The vibrating drive of a powder feeder stands on four rubber buffers. This part ties the buffers together and lets the drive be shifted on the deck, to centre its tray under the feed pipe.

Datum: the hopper's axis on the flat deck, x toward the outlet.

- **Deck screws:** M5, at x = -105 and 125, y = ±74 mm, reached from above.
- **Buffers:** 20 mm across with M6 sockets, at x = -4 and 116, y = ±31 mm in the middle setting. The body on them is 100 mm wide.
- **Shift:** 16 mm each way along x.
- **To stay covered at every setting:** four 15 mm holes in the deck, at x = 49 and 68, y = ±12.5 mm.
- **Room:** a spirit level ends at x = -164 mm; column feet begin at y = ±128 mm.
- **Load:** 12 kg of drive, tray and powder, shaking at 50 Hz.
- **Surroundings:** wiped down wet.
- **Output:** 60 a year.

Everything here follows from a flat deck below and a drive that must slide on it. The part is a plain 304 plate, 290 × 175 × 4.76 mm, laser-cut and then drilled.

- **Slots:** four of 37 × 5.5 mm. An M5 screw can travel 37 - 5 = 32 mm in them, which gives the 16 mm each way.
- **Width:** the slots lie 74 mm from the middle, 24 mm outside the drive body, so a key reaches the screws from above.
- **Buffer holes:** countersunk from below, because any head that stood out would lift the plate off the deck. An M6 countersink is 3.4 mm deep. It would break through a 3 mm sheet, while 4.76 mm leaves 1.3 mm of straight hole.
- **Cover:** the plate is solid over the deck's four access holes, also when shifted.
- **Room:** fully back, its rear edge is 13 mm from the spirit level.

Two more holes of 11 mm lie at x = -20 mm.

The model, in OpenSCAD:

```openscad
// Mounting plate.

$fn = 96;

BAR = 4.76;
CLEAR_5 = 5.5;
CLEAR_6 = 6.6;
SINK_6 = 13.44;  // ISO 10642 head
MOUNT_X = 10;
MOUNT_L = 290;
MOUNT_W = 175;
MOUNT_SCREW_X = 115;
MOUNT_SCREW_Y = 74;
SHIFT = 16;
CORNER_R = 4;
SPARE_HOLES = [[-20, -43], [-20, 43]];
SPARE_D = 11;
BUFFERS = [for (x = [-4, 116], y = [-31, 31]) [x, y]];
MOUNT_SCREWS = [for (x = [-1, 1], y = [-1, 1]) [MOUNT_X + x * MOUNT_SCREW_X, y * MOUNT_SCREW_Y]];
eps = 0.01;

module rounded_rectangle(l, w, r) {
    offset(r = r)
        square([l - 2 * r, w - 2 * r], center = true);
}

// Slot along x, l is its overall length
module slot(l, d) {
    hull()
        for (x = [-1, 1])
            translate([x * (l - d) / 2, 0])
                circle(d = d);
}

// Through hole with a 90 degree countersink in the bottom face
module countersunk_hole(d, sink_d) {
    depth = (sink_d - d) / 2;
    translate([0, 0, -eps])
        cylinder(h = BAR + 2 * eps, d = d);
    translate([0, 0, -eps])
        cylinder(h = depth + eps, r1 = sink_d / 2 + eps, r2 = d / 2);
}

difference() {
    linear_extrude(height = BAR)
        difference() {
            translate([MOUNT_X, 0])
                rounded_rectangle(MOUNT_L, MOUNT_W, CORNER_R);
            for (p = MOUNT_SCREWS)
                translate(p)
                    slot(2 * SHIFT + 5, CLEAR_5);
            for (p = SPARE_HOLES)
                translate(p)
                    circle(d = SPARE_D);
        }
    for (p = BUFFERS)
        translate(p)
            countersunk_hole(CLEAR_6, SINK_6);
}
```
